Two sealed lead batteries power a service robot, and they need a seat that keeps them from sliding.

- Each battery is 77 wide, 181 long and 167 high, with square lower edges, and weighs 5.4 kg. They stand side by side, 7 apart.
- Two M6 rods pass up between them, 55 ahead of and behind the middle, through the floor plate to a clamp on top.
- The floor plate has a window under each battery, from 10 to 72 off the centreline and 160 long. The seat must close both.
- It drops in through an opening 86 to each side of the middle and 96 behind it.
- A hard stop pushes the pair with about 35 N.
- Five a year are needed, for dry rooms.

The seat has to locate 10.8 kg on four sides and bridge two windows 62 mm wide. A shallow tray of 1.5 mm 5052 sheet, cut by laser and folded, does both. It stays bare, as it is hidden and dry.

The batteries' square edges set its size. The inside bend radius is 2 mm, and a battery standing on a bend would rock. So the flat floor is as large as the pair, 161 x 181 mm, and the bends begin outside it. That makes the tray 168 x 188 over its walls, 2 mm clear of the opening on each side. The batteries have 2 mm to each wall.

The walls are 20 mm high. They only stop sliding, with 35 N between them; the clamp above prevents tipping. The corners stay open, which saves welding, and sealed batteries need no watertight pan. Two 6.6 mm holes pass the rods.

The part in FreeCAD (millimetres):

```python
"""Battery tray."""

import math

import FreeCAD as App
import Part
from FreeCAD import Vector

Z = Vector(0, 0, 1)
CLEAR = {1.6: 1.8, 3: 3.4, 4: 4.5, 5: 5.5, 6: 6.6, 8: 9, 12: 12.5}
SKIN = 1.5
SKIN_BEND = 2
BATTERY = (77, 181, 167)
BATTERY_GAP = 7
BATTERY_RODS = (-55, 55)
TRAY_WALL = 20


def prism(points, start, end):
    corners = [Vector(x, y, start) for x, y in points]
    face = Part.Face(Part.makePolygon(corners + corners[:1]))
    return face.extrude(Z * (end - start))


def cut_round(shape, points, d, z0=-1, z1=30):
    return shape.cut([Part.makeCylinder(d / 2, z1 - z0, Vector(x, y, z0)) for x, y in points])


def fold(start, end, height, t=SKIN, radius=SKIN_BEND):
    """A flange that rises from the edge start-end of a sheet on z = 0; the sheet lies left of that edge."""
    origin = Vector(*start)
    along = Vector(*end) - origin
    out = along.cross(Z).normalize()

    def at(u, z):
        return origin + out * u + Z * z

    def bend(r):
        """A quarter arc from the sheet up to the flange."""
        c = radius + t
        k = r * math.sqrt(0.5)
        return Part.Arc(at(0, c - r), at(k, c - k), at(r, c)).toShape()

    outer = radius + t
    section = Part.Wire([
        bend(outer),
        Part.LineSegment(at(outer, outer), at(outer, height)).toShape(),
        Part.LineSegment(at(outer, height), at(radius, height)).toShape(),
        Part.LineSegment(at(radius, height), at(radius, outer)).toShape(),
        bend(radius),
        Part.LineSegment(at(0, t), at(0, 0)).toShape(),
    ])
    return Part.Face(section).extrude(along)


def tray(x0, x1, y0, y1, height, sides="SENW", gap=2, t=SKIN):
    """The base and the folds of a tray with these outside sizes; gap keeps each flange short of a corner."""
    bend = t + SKIN_BEND
    x0, x1, y0, y1 = x0 + bend * ("W" in sides), x1 - bend * ("E" in sides), y0 + bend * ("S" in sides), y1 - bend * ("N" in sides)
    w, e, s, n = (gap * (k in sides) for k in "WESN")
    edges = {"S": ((x0 + w, y0), (x1 - e, y0)), "E": ((x1, y0 + s), (x1, y1 - n)), "N": ((x1 - e, y1), (x0 + w, y1)), "W": ((x0, y1 - n), (x0, y0 + s))}
    base = [p for k in "SENW" for p in edges[k]]
    return [p for k, p in enumerate(base) if p != base[k - 1]], [(*edges[k], height) for k in sides]


def folded(base, folds, t=SKIN):
    flanges = [fold(start, end, height, t) for start, end, height in folds]
    return prism(base, 0, t).multiFuse(flanges).removeSplitter()


CORNER = SKIN + SKIN_BEND
TRAY_X, TRAY_Y = BATTERY[0] + BATTERY_GAP / 2 + CORNER, BATTERY[1] / 2 + CORNER
TRAY_BASE, TRAY_FOLDS = tray(-TRAY_X, TRAY_X, -TRAY_Y, TRAY_Y, TRAY_WALL)

pan = folded(TRAY_BASE, TRAY_FOLDS)
pan = cut_round(pan, [(0, y) for y in BATTERY_RODS], CLEAR[6])

result = pan
Part.show(result)
```
